At the tip of each climbing arm of a robot, a free-running wheel turns the arm's 40 mm wide rubber track around. The track has teeth 5.5 mm high at 16.4 mm pitch, with its cords 1.5 mm outside the wheel's rim, and a central guide rib 6 mm wide and 5 mm high; the wheel needs 25 teeth. It sits on a knurled metal hub of 44 mm diameter, between a flange and a snap ring 26 mm apart. Measured inward from the wheel's outer hub face, the arm begins at 41.5 mm. Each run of the track pulls with up to 460 N, and the wheel turns at up to 300 rpm in mud, water and frost. Each robot has two, so 200 are made a year.

Twenty-five teeth at 16.4 mm put the cords at a radius of 65.25 mm and the rim at 63.75 mm. Cutting those teeth and the spokes from plate 200 times a year is slow work, so the wheel is moulded in PA6, which is tough and stands grit.

Moulding asks for even walls. At the outer face there are 2.8 mm under the tooth grooves and 2.7 mm in the spokes, which the draft thins to 2.0 and 1.9 mm at the rim's edge next to the arm; the hub has at least 3.5 mm. The teeth are cored with blind holes, or they would sink. Draft is 0.6 degrees.

Eight pairs of spokes carry the two runs' 920 N from rim to hub. They rise from 26 mm high at the hub to 40 mm at the rim, so the rim is backed across the track's full width and stays 1.5 mm clear of the arm.

Two features are cut after moulding: the 44 mm bore, which needs a closer fit than nylon comes out with, and the guide groove, 7 mm wide and 6 mm deep, which would be an undercut in the mould.

The part in build123d (millimetres):

```python
"""Tip wheel."""

import math
from build123d import *

TIP_TEETH = 25
TIP_R = 63.75
WHEEL_W = 40
HUB_L = 26
HUB_BORE = 44
SPOKE_PAIRS = 8
GUIDE_RIB = 6
GUIDE_DEPTH = 6
FLIP, SHARP = Rot(180, 0, 0), "sharp"


def polar(r, angle):
    return r * math.cos(math.radians(angle)), r * math.sin(math.radians(angle))


def up(z):
    return Pos(0, 0, z)


def spots(points, z=0, under=False):
    """Places on the face at height z, their own z pointing out of it."""
    return [Pos(x, y, z) * FLIP if under else Pos(x, y, z) for x, y in points]


def around(count, circle, start=0):
    return [polar(circle / 2, start + 360 * k / count) for k in range(count)]


def flat(points, plane=Plane.XY):
    """A polygon; a third number rounds that corner."""
    face = Face(Wire.make_polygon([(p[0], p[1], 0) for p in points]))
    for x, y, radius in (p for p in points if len(p) == 3):
        face = face.fillet_2d(radius, [face.vertices().sort_by_distance((x, y, 0))[0]])
    return plane * (face if face.normal_at().Z > 0 else -face)


def section(*points, edge=0.4):
    """Half the section of a turned piece, from (diameter, height) corners; square outer edges get a lead-in, unless marked SHARP."""
    ring = [Vector(p[0] / 2, p[1]) for p in points]
    turning = sum(a.cross(b).Z for a, b in zip(ring, ring[1:] + ring[:1]))
    outline = []
    for before, corner, after, point in zip(ring[-1:] + ring[:-1], ring, ring[1:] + ring[:1], points):
        a, b = corner - before, after - corner
        square = abs(a.dot(b)) < 1e-6 and a.cross(b).Z * turning > 0
        if edge and square and SHARP not in point and corner.X > 0 and min(a.length, b.length) > 2.4 * edge:
            outline += [corner - a.normalized() * edge, corner + b.normalized() * edge]
        else:
            outline.append(corner)
    return flat([(p.X, p.Y) for p in outline], Plane.XZ)


def turn(*points, edge=0.4, mode=Mode.ADD):
    revolve(section(*points, edge=edge), Axis.Z, mode=mode)


def holes(where, *steps):
    """One hole at each place, from its (diameter, depth) corners."""
    hole = Solid.revolve(section((0, 0), *((d, -depth) for d, depth in steps), edge=0), 360, Axis.Z)
    add([place * hole for place in where], mode=Mode.SUBTRACT)


def bore(where, d, depth, point=False, mouth=0):
    """Plain holes; point leaves the drill's cone at the bottom, and mouth is a lead-in chamfer."""
    holes(where, *[(d + 2 * mouth, 0)] * bool(mouth), (d, mouth), (d, depth), (0, depth + 0.3 * d * point))


DRAFT = math.tan(math.radians(0.6))
TOOTH_GROOVE = 6.2


def moulded_wheel(radius, teeth, rim, hub, spoke, thickness, dish, parting=0):
    """Toothed rim, pairs of spokes that are dished on one side, and a plain hub. The teeth taper away from the flat side, all inside the rim away from the parting; a groove lies on +x."""
    def rim_outline(z):
        r, less, edges = radius - z * DRAFT, z * DRAFT, []
        mouth = math.sqrt(r * r - (4.5 + less) ** 2)
        groove = flat([(mouth, -4.5 - less), (r - TOOTH_GROOVE, -3 - less, 1), (r - TOOTH_GROOVE, 3 + less, 1), (mouth, 4.5 + less)]).edges().sort_by(Axis.X)[:-1]
        land = Edge.make_three_point_arc((mouth, 4.5 + less), polar(r, 180 / teeth), Vector(mouth, -4.5 - less).rotate(Axis.Z, 360 / teeth))
        return up(z) * Wire([edge.rotate(Axis.Z, 360 * k / teeth) for k in range(teeth) for edge in (*groove, land)])

    def spoke_outline(z):
        half, ((x0, y0), (x1, y1), (x2, y2)) = thickness / 2 - taper(z), spoke
        flare = y2 + half + 3 * (y1 - y2) / (x2 - x1)  # so that the spoke meets the rim squarely
        return up(z) * flat([(x0, y0 - half), (x1, y1 - half, 12), (x2, y2 - half), (x2, flare + 0.6), (x2 - 3, flare), (x1, y1 + half, 12), (x0, y0 + half)]).outer_wire()

    taper, levels = lambda z: abs(z - parting) * DRAFT, sorted({0, parting, WHEEL_W})
    add(Solid.make_loft([rim_outline(0), rim_outline(WHEEL_W)], ruled=True))
    turn((0, 0), *((2 * (rim + taper(z)), z) for z in levels), (0, WHEEL_W), edge=0, mode=Mode.SUBTRACT)
    holes(spots(around(teeth, 2 * radius - 9.6, 180 / teeth), WHEEL_W), (4.8, 0), (4.1, WHEEL_W - 3), (0, WHEEL_W - 3))  # the teeth are cored
    blade = Solid.make_loft([spoke_outline(z) for z in levels], ruled=True)
    add([Rot(0, 0, 360 * k / SPOKE_PAIRS) * b for k in range(SPOKE_PAIRS) for b in (blade, blade.mirror(Plane.XZ))])
    turn((0, dish[0][1]), *dish, (0, WHEEL_W), edge=0, mode=Mode.SUBTRACT)
    turn((0, 0), *((hub + 2 * (taper(HUB_L) - taper(z)), z) for z in (*levels[:-1], HUB_L)), (0, HUB_L), edge=0)


def guide_groove(radius):
    """Runs round the middle of the teeth, and takes the track's guide rib."""
    low, high, floor = (WHEEL_W - GUIDE_RIB - 1) / 2, (WHEEL_W + GUIDE_RIB + 1) / 2, 2 * (radius - GUIDE_DEPTH)
    turn((floor, low), (2 * radius + 2, low), (2 * radius + 2, high), (floor, high), edge=0, mode=Mode.SUBTRACT)


with BuildPart() as wheel:
    moulded_wheel(TIP_R, TIP_TEETH, TIP_R - 9, 51, [(23.5, 4.5), (43, 9), (55.5, 5)], 2.8, [(51.4, HUB_L), (100, WHEEL_W)])
    bore([up(HUB_L)], HUB_BORE, HUB_L)
    guide_groove(TIP_R)

result = wheel.part
```
